- Left side of a sheet-steel switch box, between its hinged cover and its back.
- Datum: x right from the cover's left edge, y back from the cover's face, z up from the cover's lower edge.
- Back: inner face at y 398, from x 3.5, z 3.5 to 442.5. The right side is bent from the same sheet. Nuts on the back begin at x 31.9.
- Cover: inner face at y 1.5.
- Floor and roof: 20 mm flanges lie against x 5.5, with pilot holes for 4.8 mm tapping screws at y 35, 125, 215 and 305, z 15.5 and 430.5.
- Two hinge leaves lie against x 3.5, y 26 to 47, z 46 to 86 and 360 to 400.
- When the open cover is pushed against its stop, the upper hinge loads the wall with 400 N.
- Indoors; 400 a year.

The wall has to join the back, take the floor's and roof's screws and carry the hinges. The hinge leaves and the floor's flanges lie 2 mm apart, which sets the sheet: 2 mm DC01, laser cut, bent once and powder coated after welding.

It is a piece of its own because the back already carries the right side. Folding this side from the same sheet would make a U nearly 400 mm deep, which would strike a common press brake's ram.

One 20 mm flange turns inward along the back and gives a flat face for welding. It ends at x 23.5, 8 mm short of the nuts. The front edge stops at y 1.5, where the shut cover meets it.

Eight 5.5 mm holes give the 4.8 mm screws 0.7 mm of play, to take up bending errors in floor and roof. The roof's flange backs the sheet from 22 mm above the upper hinge leaf.

CAD program (CadQuery, mm):

```python
"""Hinge wall."""

import cadquery as cq

HEIGHT = 446
DEPTH = 400
COVER_T = 1.5
WALL = 2
INSET = 3.5
FLANGE = 20
LEFT = INSET + WALL
BACK = DEPTH - WALL
SIDE_SCREW_Y = (35, 125, 215, 305)
SCREW_RISE = 12

END_SCREW_Z = (INSET + SCREW_RISE, HEIGHT - INSET - SCREW_RISE)

# a wall of its own, as a U so deep would strike the brake's ram
result = (
    cq.Workplane("XY", origin=(0, 0, INSET))
    .moveTo(INSET, COVER_T)
    .lineTo(INSET, BACK - 2 * WALL)
    .tangentArcPoint((INSET + 2 * WALL, BACK), relative=False)
    .lineTo(INSET + FLANGE, BACK)
    .lineTo(INSET + FLANGE, BACK - WALL)
    .lineTo(LEFT + WALL, BACK - WALL)
    .tangentArcPoint((LEFT, BACK - 2 * WALL), relative=False)
    .lineTo(LEFT, COVER_T)
    .close()
    .extrude(HEIGHT - 2 * INSET)
    .copyWorkplane(cq.Workplane("YZ", origin=(LEFT, 0, 0)))
    .pushPoints([(y, z) for y in SIDE_SCREW_Y for z in END_SCREW_Z])
    .hole(5.5)
)
```
